The job is to join a robot's cast base to a welded pedestal, flat and in a repeatable place. Datum: centre of the piece.

- Below: two walls with outer faces 1,110 mm apart, and two between them with outer faces 990 mm apart, all welded on.
- Above: the base, turned −153° to the pedestal. In the base's own axes it has four soles, each within a 180 mm square centred at (±315, ±315) mm.
- Each sole has two 25 mm holes for M24 bolts, on a radius of 425 mm, 6° to either side of its diagonal. The bolts reach 30 mm below the sole.
- Two locating pins with 12 mm shanks stand at 45° and 225° in the base's axes, at a radius of 440 mm.
- Tilting moment: 30 kN m.
- The four soles must bear without rocking.
- 1,500 a year.

Welding will distort any plate, so accuracy has to come afterwards. I plasma-cut an 1,110 mm square from 31.75 mm S235 and weld it on. Only then are the seats milled and the bolt and pin holes made.

Four pads, each 190 mm square, are faced 2 mm deep. Facing only these is quicker than facing the whole plate, and the base rests on four defined places. The pads are turned with the base and still lie inside the plate's edges.

The M24 threads go right through the remaining 29.75 mm, which is 1.2 diameters. The tilting moment pulls the worst bolt with 4 × 30/(8 × 0.85) = 17.6 kN, far below what this thread holds. The two 12 mm pin holes are reamed in the same operation. Eight 8.5 mm holes on a 500 mm circle hold the plate while its edges are broken.

The model, in FreeCAD:

```python
"""Pedestal top. The origin is the centre of its underside, with Z up."""

import math
import FreeCAD as App
import Part
from FreeCAD import Vector


def polar(radius, angle):
    return (radius * math.cos(math.radians(angle)), radius * math.sin(math.radians(angle)))


def circle_of(d, count, start=0):
    return [polar(d / 2, start + 360 * k / count) for k in range(count)]


def corners(x, y):
    return [(i * x, j * y) for i, j in ((1, 1), (-1, 1), (-1, -1), (1, -1))]


UP = Vector(0, 0, 1)
BASE_HEADING = -153
CORNER = 10  # left by the end mill in a flat
PEDESTAL = 1110
PEDESTAL_TOP = 31.75
PEDESTAL_FACED = 2  # the seats of the base are milled so deep after welding
BASE_BOLTS = [polar(425, 45 + 90 * k + side * 6) for k in range(4) for side in (-1, 1)]
BASE_PINS = circle_of(880, 2, 45)
PIN_SHANK = 12
SOLE_AT = 315


def flat(width, height, rise):
    """The cutter of a flat, centred on the origin, with its floor at Z = 0."""
    block = Part.makeBox(width, height, rise, Vector(-width / 2, -height / 2, 0))
    return block.makeFillet(CORNER, [e for e in block.Edges if e.BoundBox.ZLength > rise / 2])


def drills(points, d):
    """Cutters of holes right through the plate."""
    return [Part.makeCylinder(d / 2, PEDESTAL_TOP + 2, Vector(x, y, -1)) for x, y in points]


seat = flat(190, 190, PEDESTAL_FACED + 1)
PEDESTAL_SEATS = [seat.translated(Vector(x, y, PEDESTAL_TOP - PEDESTAL_FACED)) for x, y in corners(SOLE_AT, SOLE_AT)]
PEDESTAL_HOLES = drills(BASE_BOLTS, 24) + drills(BASE_PINS, PIN_SHANK)
PEDESTAL_TOOLING = drills(circle_of(500, 8), 8.5)

# The seats, bolts and pins follow the heading of the base
PEDESTAL_SEATS = [tool.rotated(Vector(0, 0, 0), UP, BASE_HEADING) for tool in PEDESTAL_SEATS]
PEDESTAL_HOLES = [tool.rotated(Vector(0, 0, 0), UP, BASE_HEADING) for tool in PEDESTAL_HOLES]

top = Part.makeBox(PEDESTAL, PEDESTAL, PEDESTAL_TOP, Vector(-PEDESTAL / 2, -PEDESTAL / 2, 0))
top = top.cut(PEDESTAL_SEATS)
top = top.cut(PEDESTAL_TOOLING + PEDESTAL_HOLES)

result = top
Part.show(result)
```
